- Closes the filler of a 16 L crop-spray tank; opened at every refill, with gloves on.
- Datum: the foot of the neck, z along its axis.
- Neck: polyethylene, 64 mm radius at the foot, tapering 1 degree a side, 31 mm high. Outside thread: three starts of a quarter turn, 12 mm lead, 1.05 mm deep, its middle at z = 19.5.
- A tether ring fills the neck's outside up to z = 11.5, and the cap needs an eye for the tether. The head of the ring's screw, and the barbs on the neck that hold the ring down, reach z = 14.
- A foam ring, 110 x 130 mm and 3 mm thick, seals on the neck's lip and works at 2 mm.
- A strainer hangs in the neck. Its rim, 108 mm across, lies on the lip inside the foam ring; rim and handle stand 1.5 mm high.
- A snap-in breather valve, 14 mm across, needs a 6 mm hole in a 3 mm wall.
- About 3 N m by hand.
- Farm chemicals, sun. 3,000 a year.

PP resists the sprays and is springy enough to be stripped off a threaded core, so the mould needs no unscrewing gear. This asks for a shallow thread: 0.92 mm deep with sloped flanks. It still overlaps the neck's thread by 0.8 mm a side. The PP must be a black grade stabilised against UV, since plain PP turns brittle in the sun.

The inside top is at z = 33, 2 mm above the lip, which gives the foam its working height and leaves 0.5 mm over the strainer's rim. The skirt ends at z = 15, 1 mm clear of the tether ring's screw and the barbs.

Wet gloves need something to hold, so the cap is 139 mm across with ten shallow hollows round the skirt. The 3 mm top is stepped up in the middle, with the underside following, and four ribs run out from there to a raised band at the edge. The wall isn't quite even: at the step, under the band and in the skirt between the hollows it is some 4.6 mm thick, and may sink slightly. The breather's hole is at the centre.

A tab at the rim carries a 3 mm eye for the tether. Everything outside is drafted toward the top, and the parting line lies at the rim.

CAD program (build123d, mm):

```python
"""Filler cap. The tether's eye points along CAP_TURN."""

import math
from build123d import *

DRAFT = 0.6
SLOPE = math.tan(math.radians(DRAFT))
LEAD_IN = 0.5
RIB = 2.4
NECK_R = 64
NECK_H = 31
NECK_LEAN = 1
NECK_THREAD_DEPTH, CAP_THREAD_DEPTH, CAP_THREAD_PLAY, CAP_THREAD_ANGLE, CAP_THREAD_CREST, CAP_THREAD_SLACK = 1.05, 0.92, 0.12, 40, 1.2, 0.05
CAP_LEAD, CAP_THREAD_Z, CAP_THREAD_TURNS, CAP_STARTS = 12, 19.5, 0.25, 3  # three starts of a quarter turn
CAP_RIM, CAP_WALL, CAP_R, CAP_EDGE, CAP_TURN = 15, 3, 69.5, 2, 45
CAP_GRIPS, CAP_GRIP_R, CAP_GRIP_DEPTH = 10, 30, 2.2
CAP_DISC_R, CAP_DISC_H, CAP_BAND_R, CAP_BAND_H, CAP_RIBS, CAP_RIB_W = 37, 3, 62, 1.5, 4, 4
CAP_SEAL_GAP = 2
VENT_HOLE = 6
TETHER_EYE_R, TETHER_TAB_W, TETHER_TAB_T, TETHER_HOLE = 72, 10, 4, 3


def tan(degrees):
    return math.tan(math.radians(degrees))


def inset(points, by):
    """A counter-clockwise polygon with each side moved inward."""
    moved = []
    for a, b, c in zip(points[-1:] + points[:-1], points, points[1:] + points[:1]):
        m, n = (Vector(p[1] - q[1], q[0] - p[0]).normalized() for p, q in ((a, b), (b, c)))
        corner = Vector(b) + (m + n) * (by / (1 + m.dot(n)))
        moved.append((corner.X, corner.Y))
    return moved


def oblong(x0, x1, y0, y1):
    return [(x0, y0), (x1, y0), (x1, y1), (x0, y1)]


def frustum(points, z0, z1, lean=DRAFT, level=None, plane=Plane.XY):
    """A polygon drawn from z0 to z1. It has its size at level (z0 if left out) and narrows toward z1."""
    level, way = z0 if level is None else level, math.copysign(1, z1 - z0)
    foot, head = ([plane.from_local_coords((*p, z)) for p in inset(points, (z - level) * way * tan(lean))] for z in (z0, z1))
    flanks = [[foot[k - 1], foot[k], head[k], head[k - 1]] for k in range(len(points))]
    return Solid(Shell([Face(Wire.make_polygon(corners)) for corners in (foot[::-1], head, *flanks)]))


def peg(d, z0, z1, at=(0, 0), lean=DRAFT, plane=Plane.XY):
    """A boss or core pin from z0, where it is d across, to z1."""
    foot = Plane(plane.from_local_coords((*at, z0)), x_dir=plane.x_dir, z_dir=plane.z_dir * math.copysign(1, z1 - z0))
    if not lean:
        return Solid.make_cylinder(d / 2, abs(z1 - z0), foot)
    return Solid.make_cone(d / 2, d / 2 - abs(z1 - z0) * tan(lean), abs(z1 - z0), foot)


def rib(a, b, z0, z1, root=RIB):
    """A drafted wall from a to b, root thick at z0."""
    a, b = Vector(a), Vector(b)
    side = (b - a).normalized().rotate(Axis.Z, 90) * root / 2
    return frustum([(p.X, p.Y) for p in (a - side, b - side, b + side, a + side)], z0, z1, 0.5)


def turned(profile, axis=Axis.Z, arc=360):
    """A profile of (radius, height) about z, or of (x, radius) about x."""
    with BuildPart() as part:
        with BuildSketch(Plane.XZ if axis == Axis.Z else Plane.XY):
            Polygon(*profile, align=None)
        revolve(axis=axis, revolution_arc=arc)
    return part.part


def helix_ridge(root_r, crest_r, spread, pitch, root, crest, lean=0):
    """Part of a right-handed thread about z, spread degrees to each side of where it crosses the x axis. lean narrows it toward +z."""
    rise = pitch * spread / 360
    root_r, crest_r = (r + rise * tan(lean) for r in (root_r, crest_r))
    path = Edge.make_helix(pitch, 2 * rise, root_r, angle=-lean)
    section = Face(Wire.make_polygon([(root_r, 0, -root / 2), (crest_r, 0, -crest / 2), (crest_r, 0, crest / 2), (root_r, 0, root / 2)]))
    return Pos(0, 0, -rise) * Rot(0, 0, -spread) * Solid.sweep(section, Wire([path]), is_frenet=True)


def thread_ridges(root_r, crest_r, z, turns, lead, starts):
    """The thread of a neck or a cap. The middle of its first start lies on the x axis, at z; its root is sunk into the wall that it stands on."""
    root_r += math.copysign(LEAD_IN, root_r - crest_r)
    start = helix_ridge(root_r, crest_r, 180 * turns, lead, CAP_THREAD_CREST + 2 * abs(crest_r - root_r) * tan(CAP_THREAD_ANGLE / 2), CAP_THREAD_CREST, NECK_LEAN)
    return [Pos(0, 0, z) * Rot(0, 0, 360 * k / starts) * start for k in range(starts)]


def cap_bore(radius, z):
    """The radius inside a cap, z over the foot of its neck."""
    return radius + NECK_THREAD_DEPTH + CAP_THREAD_PLAY - z * tan(NECK_LEAN)


def cap_thread(radius, z, *helix):
    """It lies under the neck's thread, flank to flank."""
    z -= CAP_THREAD_CREST + (CAP_THREAD_DEPTH - CAP_THREAD_PLAY) * tan(CAP_THREAD_ANGLE / 2) + CAP_THREAD_SLACK
    return thread_ridges(cap_bore(radius, z), cap_bore(radius, z) - CAP_THREAD_DEPTH, z, *helix)


FILLER_THREAD = (NECK_R, CAP_THREAD_Z, CAP_THREAD_TURNS, CAP_LEAD, CAP_STARTS)
CAP_INSIDE = NECK_H + CAP_SEAL_GAP
CAP_TOP = CAP_INSIDE + CAP_WALL

closed, wall_r, mouth = Rot(0, 0, CAP_TURN), CAP_R - (CAP_TOP - CAP_RIM) * SLOPE, cap_bore(NECK_R, CAP_RIM)
with BuildPart() as cap:
    add(turned([(VENT_HOLE / 2, CAP_INSIDE + CAP_DISC_H), (CAP_DISC_R - CAP_WALL - 1, CAP_INSIDE + CAP_DISC_H), (CAP_DISC_R - CAP_WALL, CAP_INSIDE), (cap_bore(NECK_R, CAP_INSIDE), CAP_INSIDE),
                (cap_bore(NECK_R, CAP_RIM + LEAD_IN), CAP_RIM + LEAD_IN), (mouth + LEAD_IN, CAP_RIM), (CAP_R, CAP_RIM), (wall_r, CAP_TOP - CAP_EDGE),
                (wall_r - CAP_EDGE - CAP_BAND_H, CAP_TOP + CAP_BAND_H), (CAP_BAND_R + 1, CAP_TOP + CAP_BAND_H), (CAP_BAND_R, CAP_TOP),
                (CAP_DISC_R + 1, CAP_TOP), (CAP_DISC_R, CAP_TOP + CAP_DISC_H), (VENT_HOLE / 2, CAP_TOP + CAP_DISC_H)]))
    with PolarLocations(CAP_R + CAP_GRIP_R - CAP_GRIP_DEPTH, CAP_GRIPS, 180 / CAP_GRIPS):
        add(peg(2 * CAP_GRIP_R, CAP_RIM, CAP_TOP + CAP_DISC_H, lean=-DRAFT), mode=Mode.SUBTRACT)
    with PolarLocations(0, CAP_RIBS):
        add(rib((CAP_DISC_R - 1, 0), (mouth, 0), CAP_TOP - 1, CAP_TOP + CAP_DISC_H, CAP_RIB_W))
    add(closed * frustum(oblong(mouth + 1, TETHER_EYE_R + TETHER_TAB_T, -TETHER_TAB_W / 2, TETHER_TAB_W / 2), CAP_RIM, CAP_RIM + TETHER_TAB_T, 2))
    add(closed * peg(TETHER_HOLE, CAP_RIM, CAP_RIM + TETHER_TAB_T, (TETHER_EYE_R, 0), -1), mode=Mode.SUBTRACT)
    add([closed * start for start in cap_thread(*FILLER_THREAD)])

result = cap.part
```
